A hinge pin joins each pair of plastic links in a small robot's track. Repairers must be able to drive it out with a 1 mm punch and fit a new one.

Depths are from the link's outer edge; the link is 45 mm wide.
- Recess for a head: 2.2 mm across, 0.6 mm deep.
- Seat: 1.4 mm bore, down to 4.8 mm.
- Then knuckles of both links in turn, with bores of 1.3 and 1.4 mm, through to the inner edge. These must turn freely on the pin.
- Track pull up to 35.5 N, across the pin.
- It must not walk out in use, nor stand proud at either edge.
- Floor dust and damp hands; no lubricant.
- 468,000 a year.

At nearly half a million a year the pin is headed from wire, with almost no waste. Stainless 304 resists rust in an unoiled hinge.

The shank is 1.2 mm, free in both bores. Even if one section took the whole pull, the shear is 35.5 / 1.13 mm² = 31 MPa.

Only a short neck grips: a knurl, rolled up from the 1.2 mm wire to 1.45 mm over 2.5 mm, pressed into the 1.4 mm seat. A pin tight over its full length would lock the hinge. A groove round the neck, from 0.8 to 1.5 mm below the head, lets the plastic close in and keeps the pin from walking out. A small cone leads the neck into its seat.

The head, 2 mm across and 0.5 mm high, stops the pin and lies just below the edge. At 44.2 mm under the head, the tip ends 0.2 mm inside the far edge. It is pointed over its last 1 mm to find each knuckle.

The part in CadQuery (millimetres):

```python
"""Track pin. z = 0 is under its head, 0.6 mm below the link's outer edge, and the shank runs toward -z.
Its point finds the knuckles' bores, and its neck leads into the seat by a cone."""

import cadquery as cq

PIN_HEAD_D = 2
PIN_HEAD_H = 0.5
PIN_D, PIN_L, PIN_POINT_L, PIN_NECK_D, PIN_NECK_L = 1.2, 44.2, 1, 1.45, 2.5
PIN_GROOVE = (0.8, 1.5)  # round the neck; the acetal closes into it and keeps the pin from walking out
ROOT_R = 0.3

PIN_SHANK = [(0, -PIN_L), (PIN_D / 5, -PIN_L), (PIN_D / 2, PIN_POINT_L - PIN_L), (PIN_D / 2, -PIN_NECK_L - ROOT_R), (PIN_NECK_D / 2, -PIN_NECK_L)]
PIN_HEAD = [(PIN_NECK_D / 2, 0), (PIN_HEAD_D / 2, 0), (PIN_HEAD_D / 2, PIN_HEAD_H), (0, PIN_HEAD_H)]

groove = [(PIN_NECK_D / 2, -PIN_GROOVE[1]), (PIN_D / 2, -PIN_GROOVE[1]), (PIN_D / 2, -PIN_GROOVE[0]), (PIN_NECK_D / 2, -PIN_GROOVE[0])]
# The neck's knurl is drawn as a plain cylinder of its outside diameter
pin = cq.Workplane("XZ").polyline(PIN_SHANK + groove + PIN_HEAD).close().revolve(360, (0, 0), (0, 1))

result = pin
```
